- Closes the outside of a mower's rubber track and shields wheels and rollers from stones, kerbs and walls. 300 a year.
- x from the machine's middle, y rearward, z up from the ground.
- Seat: the track beam's web, outer face at x 394, flat from z 48 to 110 and y 1130 to 1900.
- Four M10 bolts at z 71, y 1153, 1335, 1612 and 1877.
- Wheel caps, 90 mm across, reach x 399. The rear one is at (2000, 118); the front one travels from y 994 to 1039 at z 118.
- Track: outer edge at x 389; carcass from z 16 to 34 along the ground, and 84 to 102 mm from the wheel axes round the ends.
- A sprocket cover lies in the same plane above: lower edge at z 178 for y 1432 to 1678, then z 162 to y 1856.
- Worst load: 5.2 kN sideways on the lower edge, when the machine slides against a kerb.

This plate rubs on kerbs and stones, so it is 450 HB wear steel, laser-cut flat. At 6 mm thick it ends at x 400, and the wheel caps with their screws stay 1 mm behind its face.

The lower edge stands at z 26. It laps the carcass by 8 mm, which leaves stones little way in, and stays above the ground. The ends are rounded to follow the track. Below the web's foot the plate overhangs by 22 mm. If the whole 5.2 kN lands on 100 mm of edge, bending there is 5,200 × 22 / 600 = 191 MPa, far below what this steel bears. Beyond the web's ends it can spring in 5 mm and then leans on the track.

The rear cap gets a 96 mm hole, and the front one a slot of the same width, 45 mm longer, for the idler's travel. Between the wheels the top edge dips to between z 144 and 157, under the sprocket cover. Edges are broken by 0.3 mm on both faces, because hands meet them at every track change; the break is cut but not drawn.

The part in CadQuery (millimetres):

```python
"""Outer plate. The origin is the sprocket's axis, at y 1640 and z 345, in the middle of the plate's thickness, at x 397."""

import math
import cadquery as cq

CLEAR = {3: 3.4, 6: 6.6, 8: 9, 10: 11, 12: 13.5, 16: 16.5, 20: 20.5}
RUN_R, CARCASS, LUG_HEIGHT = 84, 18, 16
AXLE_Z = RUN_R + CARCASS + LUG_HEIGHT
FRONT, REAR, DRIVE = (1009, AXLE_Z), (2000, AXLE_Z), (1640, 345)
OUTER_T = 6
OUTER_OUTLINE = [(914, 26, 90), (2094, 26, 90), (2094, 218, 90), (1935, 218, 50), (1878, 150, 15), (1702, 155, 10), (1298, 157, 10),
                 (1278, 144, 10), (1118, 150, 15), (1075, 219, 55), (914, 219, 90)]
ROLLER_YS = (1153, 1335, 1612, 1877)
ROLLER_R = 37
ROLLER_Z = AXLE_Z - RUN_R + ROLLER_R
CAP_OPENING = 96
TAKE_UP = 15
SLACKEN = 30


def side(datum, x=0):
    """The upright plane along the machine on which (y, z) are drawn, for a piece whose origin lies at datum."""
    return cq.Workplane("YZ", origin=(x, -datum[0], -datum[1]))


def contour(sketch, corners):
    """A polygon whose corners are rounded by their third figure."""
    points, runs = [cq.Vector(y, z) for y, z, _ in corners], []
    for k, (_, _, size) in enumerate(corners):
        here = points[k]
        back, on = (points[k - 1] - here).normalized(), (points[(k + 1) % len(points)] - here).normalized()
        half = back.getAngle(on) / 2
        reach = size / math.tan(half)
        crown = here + (back + on).normalized() * (size / math.sin(half) - size)
        runs.append((here + back * reach, crown, here + on * reach))
    start, crown, end = runs[0]
    sketch = sketch.moveTo(start.x, start.y).threePointArc(crown.toTuple()[:2], end.toTuple()[:2])
    for start, crown, end in runs[1:]:
        sketch = sketch.lineTo(start.x, start.y).threePointArc(crown.toTuple()[:2], end.toTuple()[:2])
    return sketch.close()


result = (
    contour(side(DRIVE), OUTER_OUTLINE)
    .pushPoints([REAR])
    .circle(CAP_OPENING / 2)
    .pushPoints([(FRONT[0] + (SLACKEN - TAKE_UP) / 2, AXLE_Z)])
    .slot2D(TAKE_UP + SLACKEN + CAP_OPENING, CAP_OPENING)
    .pushPoints([(y, ROLLER_Z) for y in ROLLER_YS])
    .circle(CLEAR[10] / 2)
    .extrude(OUTER_T / 2, both=True)
)
```
